Each side of a toy robot's head carries a round pad, cut in two by the seam of the head's halves. A red ear must hide pad and seam. The same ear serves both sides.

Datum: the pad's axis, with z outward from its rim.

- Pad: 16.2 mm across at z = 0, rising to z = 0.3 in the middle and widening slightly below its rim. The rim stands off the head by 0.5 mm above and below, 0.7 mm in front and 1.1 mm behind.
- Hole: 4.1 mm, through the pad on its axis.
- Cement: on the face's half of the pad alone, so that the head's rear half can still be drawn off backward.
- Diameter: 22 mm at most. Height above the rim: 5 mm at most, so that the arms pass.
- Load: knocks, when the robot falls on its side from 850 mm. No edge may catch a finger.
- Volume: 400,000 a year, two per robot.

The ear is a shallow red ABS dome, 19 mm across and 3.5 mm high. Being the same above and below, it fits left and right from one mould.

A skirt reaches 0.4 mm below the pad's rim with 0.15 mm of gap, so the seam's edge is out of sight. At 0.6 mm it would strike the head by nearly 0.1 mm above and below, where the rim stands only 0.5 mm off it, and keep the ear off its seat. Ahead of the seam, the underside follows the pad's slight cone and leaves a few hundredths of a millimetre for cement.

A skirt all round would hook over the pad's rear half, so the head couldn't be opened. Behind the seam, all but the peg is therefore cut away below z = 0.4, which clears the pad's rise of 0.3 mm as the rear half is drawn off. Only above and below does the skirt run on, 1 to 1.5 mm past the seam and 8.4 mm from the axis, so that it covers the seam but stays outside the pad. The edge left behind is rounded by 0.5 mm, so that it doesn't catch a finger.

The ear must be cemented with its cut to the rear and level within 5°, or the skirt's ends hook on the pad. A jig that takes it by the notches keeps it level. Behind the seam nothing bears the ear, so a knock there pulls at the cement: falls from 850 mm must show that it holds.

The cut bares the pad's white edge to a view from behind, up to 1.1 mm high, and the pad's face in the gap above it. The designer of the head's rear half is asked to have its half of the pad painted red, edge and face, before the head is closed.

A hollow peg, 3.9 mm across and 2.2 mm long, centres the ear in the hole. It is cored because a solid peg under the dome would leave a sink mark in the middle of the visible face.

The face has a raised centre, a shallow ring and six small notches. The notches stop 1.4 mm above the seat, so that 1 mm of wall stays under them even behind the seam. The mould parts on the skirt's rim, and steps up to the rounded edge behind the seam.

CAD program (FreeCAD, mm):

```python
"""Ear. Its seat on z = 0, x to the front; the skirt covers the front half of the pad on the head."""

import math
import FreeCAD as App
import Part
from FreeCAD import Vector

EAR_D = 19
ORIGIN, UP = Vector(0, 0, 0), Vector(0, 0, 1)


def slope(degrees):
    return math.tan(math.radians(degrees))


def oblong(x0, x1, y0, y1):
    return [(x0, y0), (x1, y0), (x1, y1), (x0, y1)]


def outward(points, k):
    """How corner k of an anticlockwise outline moves when its sides move out by 1."""
    a = (points[k] - points[k - 1]).normalize()
    b = (points[(k + 1) % len(points)] - points[k]).normalize()
    return Vector(a.y + b.y, -a.x - b.x, 0) * (1 / (1 + a.dot(b)))


def prism(outline, z0, z1, draft):
    """An anticlockwise outline at z0, drawn to z1 and narrowing on the way by draft."""
    points = [Vector(x, y, 0) for x, y in outline]
    wires = []
    for z, shrink in (z0, 0), (z1, abs(z1 - z0) * slope(draft)):
        corners = [p - outward(points, k) * shrink + Vector(0, 0, z) for k, p in enumerate(points)]
        wires.append(Part.makePolygon(corners + corners[:1]))
    return Part.makeLoft(wires, True, True)


def turned(profile, through):
    """A profile of (x, z) points, closed by an arc through a point, revolved about z."""
    points = [Vector(x, 0, z) for x, z in profile]
    arc = Part.Arc(points[-1], Vector(through[0], 0, through[1]), points[0]).toShape()
    face = Part.Face(Part.Wire(Part.makePolygon(points).Edges + [arc]))
    return face.revolve(ORIGIN, UP, 360)


r = EAR_D / 2
# Behind the seam all but the peg is cut away, so that the head's rear half can be drawn off; the skirt's ends stay outside the pad
behind = [(0.1, -8.4), (0.1, 8.4), (-1.5, 8.4), (-0.2, 11), (-11, 11), (-11, -11), (-0.2, -11), (-1.5, -8.4)]
c = 0.5 * math.sqrt(0.5)
rear_cut = turned(
    [(r - 0.7, 0.4), (2.1, 0.4), (2.1, -1), (r + 1, -1), (r + 1, 0.9), (r - 0.2, 0.9)],
    (r - 0.7 + c, 0.9 - c),  # rounds the edge that is left
)
rear_cut = rear_cut.common(prism(behind, -0.5, 2, 3))

# The crown is an arc of radius 9, bulging outwards
dx, dz = r - 0.3 - 5.8, 1 - 2.9
chord = math.hypot(dx, dz)
rise = 9 - math.sqrt(9**2 - (chord / 2) ** 2)
crown = (5.8 + dx / 2 - dz / chord * rise, 2.9 + dz / 2 + dx / chord * rise)
ear = turned(
    [(r - 0.3, 1), (r, -0.4), (r - 1.2, -0.4), (r - 1.25, 0.03), (2, 0.27), (1.95, -2.2), (1, -2.2), (0.9, 1.6), (0, 1.6), (0, 3.5), (2.2, 3.4), (2.6, 2.7), (4.6, 2.5), (5, 3), (5.8, 2.9)],
    crown,
)
# The revolved faces start at the rear, so that the skirt's faces stay whole
ear = ear.rotated(ORIGIN, UP, 180)
ear = ear.cut(rear_cut)
for angle in (-40, 0, 40, 140, 180, 220):
    ear = ear.cut(prism(oblong(6.5, 8.3, -1, 1), 1.4, 4, -5).rotated(ORIGIN, UP, angle))

result = ear
Part.show(result)
```
